- Seals the rear cover of a telescope housing. The cover carries the mirrors, so it must land on its own metal pads, 0.8 mm high; the seal may not hold it off or tilt it.
- The joint is arch-shaped. From the arch's centre, the band runs between radii 73 and 84, straight down both sides, and across the bottom from 103 to 113.5 below; its inner lower corners are 6 mm radii.
- Pads, 6.5 across, one at each of 12 screws: on radius 79 at 0, 45, 90, 135 and 180 degrees; at ±79 across, 52 and 104 below; at -52, 0 and 52 across, 108.5 below.
- Two 3 mm dowels at ±79 across, 26 below.
- Rain and spray, -20 to +55 °C.
- 24 a year.

The seal has to yield before the cover does. Solid rubber between pads would push back hard enough to bow the cover, so I take closed-cell EPDM foam, 1.2 mm thick. The pads stop it at 0.8, squeezed by a third of its thickness, which presses it tight to both faces against spray with little force.

The outline follows the joint band. Each pad gets a 7 mm hole, 0.25 clear all round, so no foam creeps between pad and metal. That leaves 1.5 mm of foam outside the holes on radius 79 and 2.5 inside, so the line toward the inside stays unbroken past every screw. The dowels pass 3.4 mm holes.

A laser cuts the sheet in one piece. A joint in the band would be the first place to leak, and the small number doesn't justify a cutting die.

CAD program (build123d, mm):

```python
"""Back gasket, standing upright in x and z: the arch's centre is at x = 0, z = 120, and the sheet's thickness runs along +y from y = 0."""

import math
from build123d import *

CLEAR = {2: 2.4, 2.5: 2.9, 3: 3.4, 4: 4.5, 5: 5.5, 6: 6.6, 8: 9}


def polar(r, degrees):
    return r * math.cos(math.radians(degrees)), r * math.sin(math.radians(degrees))


def grid(xs, ys):
    return [(x, y) for x in xs for y in ys]


def both(size, middle=0):
    return middle - size, middle + size


SCOPE_Z = 120
BACK_RIM = 11
TOE_T = 6
BACK_FOAM_SHEET = 1.2  # closed-cell foam, soft enough for the screws to draw the cover down on its pads
BACK_R, BACK_SCREW_R, BACK_PAD_D = 84, 79, 6.5
BACK_SCREWS = [*((x, SCOPE_Z + z) for x, z in (polar(BACK_SCREW_R, a) for a in (0, 45, 90, 135, 180))), *grid(both(BACK_SCREW_R), (16, 68)), *grid((-52, 0, 52), [TOE_T + 5.5])]
BACK_DOWELS = grid(both(BACK_SCREW_R), [94])


def forward(points, y):
    return [Pos(x, y, z) * Rot(90, 0, 0) for x, z in points]


HANGING = (Align.CENTER, Align.CENTER, Align.MAX)


def drill(places, d, depth):
    with Locations(*places):
        Cylinder(d / 2, depth, align=HANGING, mode=Mode.SUBTRACT)


def across(y):
    """The plane at y, drawn in x and z."""
    return Plane.XZ.offset(-y)


Y = Vector(0, 1, 0)


def arch(y, r, low, radius=0):
    with BuildSketch(across(y)) as sketch:
        with BuildLine():
            Polyline((-r, SCOPE_Z), (-r, low), (r, low), (r, SCOPE_Z))
            ThreePointArc((r, SCOPE_Z), (0, SCOPE_Z + r), (-r, SCOPE_Z))
        make_face()
        if radius:
            fillet(sketch.vertices().group_by(Axis.Y)[0], radius)
    return sketch.sketch


with BuildPart() as gasket:
    extrude(arch(0, BACK_R, TOE_T + 0.5), BACK_FOAM_SHEET, dir=Y)
    extrude(arch(0, BACK_R - BACK_RIM, TOE_T + BACK_RIM, 6), BACK_FOAM_SHEET, dir=Y, mode=Mode.SUBTRACT)
    drill(forward(BACK_SCREWS, 0), BACK_PAD_D + 0.5, BACK_FOAM_SHEET)
    drill(forward(BACK_DOWELS, 0), CLEAR[3], BACK_FOAM_SHEET)

result = gasket.part
```
